The left side of a desktop robot's body needs a closing panel that also clamps the tubular shell to the frame inside and shows light from a lamp board. The shell's end is a nine-sided outline 108 mm long and 84 mm high with a 2 mm wall. From the hip axis (50 mm behind the shell's front, 40 mm above its belly) and the shell's end plane: frame bosses end in that plane 14.2 mm before and behind the axis, and 8 mm above and below a pivot lying 22.5 mm back and 23 mm up. Bosses of 24.3 mm at the hip and 10.6 mm at the pivot pass through, and a 3 mm harness comes out 14.2 mm above the hip. Separate rings of 35.4 and 25.6 mm stand round the two, each with two hooks 4 mm wide and 0.9 mm thick, with 0.55 mm barbs outward, at 45° up to the front and down to the rear. The lamp board, 12 × 54 mm, centres 32 mm forward and 2.3 mm up, 4.4 mm inside, with holes 6.5 mm above and below its centre. Between it and the panel lies a diffuser 1.2 mm thick, whose twelve bars, 1.15 mm wide, enter the panel's light slots and whose two sleeves, bored 4.4 mm, go round the board's bosses. The leg passes 3.5 mm outside the plane. Lifting by the shell puts 15 N on the panel; 5,000 a year.

With the leg passing 3.5 mm outside the shell's end, the panel may stand 2.5 mm out and leave 1 mm. I mould it in PC-ABS, which is tougher than ABS where screws clamp thin plastic, and part the mould at its back.

A lip 2 mm deep enters the shell with 0.25 mm of room and keeps its wall from bowing. Four screws go into the frame's bosses, all of them inside the recesses for the two rings, so the rings hide them. Under the heads 1.3 mm remains. The recesses are 0.4 mm wider than the rings, and slots through their floors let the rings catch behind the panel.

The holes for hip and pivot are 24.6 and 11 mm. A 3.6 mm slot runs up from the hip hole for the harness: its plugs pass through the hole, and the wires then move up into the slot.

Twelve slots 1.4 mm wide show the light, and two bosses behind them carry the lamp board. Three notches in the edge are styling, with a floor 1.2 mm thick.

CAD program (CadQuery, mm):

```python
"""Side panel left. X points to the rear, Y up and Z outward; the hip axis meets the shell's end plane at (-4, 97, 43)."""

import cadquery as cq

HIP = (-4, 97)
UPPER = (18.5, 120)
WALL = 2
DRAFT, DEEP_DRAFT = 1, 0.6
PLAY = 0.2
BOSS_D, PILOT_D, CLEAR_D = 4.2, 1.6, 2.3  # for 2 mm thread-forming screws
CABLE_SLOT_W = 3.6
THIN_BOARD_T = 1
BODY_X, FRONT, REAR, BELLY, TOP = 43, -54, 54, 57, 141
BODY = [(FRONT, 69.5), (-35, BELLY), (35, BELLY), (REAR, 69.5), (REAR, 123), (45, 137.3), (33, TOP), (-30, TOP), (FRONT, 126.5)]
PANEL_FACE, PANEL_INSET, PANEL_NOTCH, COLLAR_SEAT = 45.5, 1.2, 44.2, 44.3
PANEL_NOTCHES = [[(-32, 144), (-15, 134), (22.5, 134), (33, 144)], [(-57, 76), (-41.5, 92.5), (-41.5, 106.5), (-57, 123)], [(-33, 54), (34.5, 54), (19, 65.5), (-18, 65.5)]]
BARS_AT, BAR_PITCH, BAR_W = (-33.5, 99.3), 3.75, 1.4
BARS = [(21.5, 6.5), (21, 13), (20.5, 18.5), (19.5, 21.5), (18.5, 15), (17.5, 7)]  # height above the middle, length
SIDE_BOARD_X = 37.6
SIDE_BOARD_AT = (-36, 99.3)
SIDE_BOARD_PITCH = 13
HIP_COLLAR_D = 35.4
UPPER_COLLAR_D = 25.6
HOOK_W = 4
HOOK_T = 0.9
HOOK_TURN = 135
PANEL_SCREWS = [(HIP[0] - 14.2, HIP[1]), (HIP[0] + 14.2, HIP[1]), (UPPER[0], UPPER[1] - 8), (UPPER[0], UPPER[1] + 8)]  # under the collars
HIP_CABLE = (HIP[0], HIP[1] + 14.2)
HIP_BOSS_D = 24.2
PIVOT_BOSS_D = 10.4
SIDE_BOARD_SCREWS = [(SIDE_BOARD_AT[0], SIDE_BOARD_AT[1] + s * SIDE_BOARD_PITCH / 2) for s in (-1, 1)]


def inset_points(points, inset):
    """The corners of an anticlockwise polygon whose sides have moved inward."""
    out = []
    for a, b, c in zip([points[-1], *points], points, [*points[1:], points[0]]):
        n, m = (cq.Vector(p[1] - q[1], q[0] - p[0]).normalized() for p, q in ((a, b), (b, c)))
        shift = (n + m) * (inset / (1 + n.dot(m)))
        out.append((b[0] + shift.x, b[1] + shift.y))
    return out


def rounded(points, r, inset=0):
    corners = inset_points(points, inset)
    return cq.Sketch().polygon([*corners, corners[0]]).vertices().fillet(r)


def level(z, at=(0, 0)):
    return cq.Workplane("XY", origin=(at[0], at[1], z))


def hook_slots(at, r, thick, width):
    """Two opposite lengths of a ring."""
    depth = BODY_X - COLLAR_SEAT
    ring = level(COLLAR_SEAT, at).circle(r).circle(r - thick).extrude(depth)
    strip = level(COLLAR_SEAT, at).transformed(rotate=(0, 0, HOOK_TURN)).rect(3 * r, width).extrude(depth)
    return ring.intersect(strip)


through = BODY_X - PANEL_FACE

panel = (
    level(BODY_X)
    .placeSketch(rounded(BODY, 1.2, PANEL_INSET))
    .extrude(PANEL_FACE - BODY_X, taper=3)
    .faces(">Z")
    .edges()
    .chamfer(0.5)
)
for notch in PANEL_NOTCHES:
    panel = panel.cut(level(PANEL_FACE).placeSketch(rounded(notch, 2.5)).extrude(through, taper=35))

# The floor of the notches, and the lip that enters the shell
lip = rounded(BODY, 1, WALL + 0.25)
panel = (
    panel
    .union(level(BODY_X).placeSketch(lip).extrude(PANEL_NOTCH - BODY_X, taper=10))
    .union(level(BODY_X).placeSketch(lip).extrude(-2, taper=2))
    .cut(level(BODY_X - 2).placeSketch(rounded(BODY, 1, WALL + 1.5)).extrude(2, taper=2))
)

# Seats of the collars, with the frame's bosses, the screws and the leg's cable under them
for at, d in ((HIP, HIP_COLLAR_D), (UPPER, UPPER_COLLAR_D)):
    panel = (
        panel
        .cut(level(PANEL_FACE, at).circle(d / 2 + PLAY).extrude(COLLAR_SEAT - PANEL_FACE))
        .cut(hook_slots(at, d / 2 + PLAY, HOOK_T + 4 * PLAY, HOOK_W + 3 * PLAY))
    )
cable_run = HIP_CABLE[1] - HIP[1]
panel = (
    panel
    .cut(level(PANEL_FACE, HIP).circle(HIP_BOSS_D / 2 + PLAY).extrude(through))
    .cut(level(PANEL_FACE, UPPER).circle((PIVOT_BOSS_D + 3 * PLAY) / 2).extrude(through))
    .cut(
        level(PANEL_FACE, (HIP[0], HIP[1] + cable_run / 2))
        .slot2D(cable_run + CABLE_SLOT_W, CABLE_SLOT_W, 90)
        .extrude(through)
    )
    .cut(level(PANEL_FACE).pushPoints(PANEL_SCREWS).circle(CLEAR_D / 2).extrude(through))
)

# Light bars, and the bosses of their board
for k, (rise, length) in enumerate(BARS):
    x = (k - (len(BARS) - 1) / 2) * BAR_PITCH
    panel = panel.cut(
        level(PANEL_FACE, BARS_AT)
        .pushPoints([(x, rise), (x, -rise)])
        .slot2D(length, BAR_W, 90)
        .extrude(through)
    )
boss_end = SIDE_BOARD_X + THIN_BOARD_T
panel = panel.union(
    level(BODY_X).pushPoints(SIDE_BOARD_SCREWS).circle(BOSS_D / 2).extrude(boss_end - BODY_X, taper=DRAFT)
)
# Cored holes for thread-forming screws
panel = panel.cut(
    level(boss_end)
    .pushPoints(SIDE_BOARD_SCREWS)
    .circle((PILOT_D + 0.08) / 2)
    .extrude(PANEL_NOTCH - boss_end, taper=DEEP_DRAFT)
)

result = panel
```
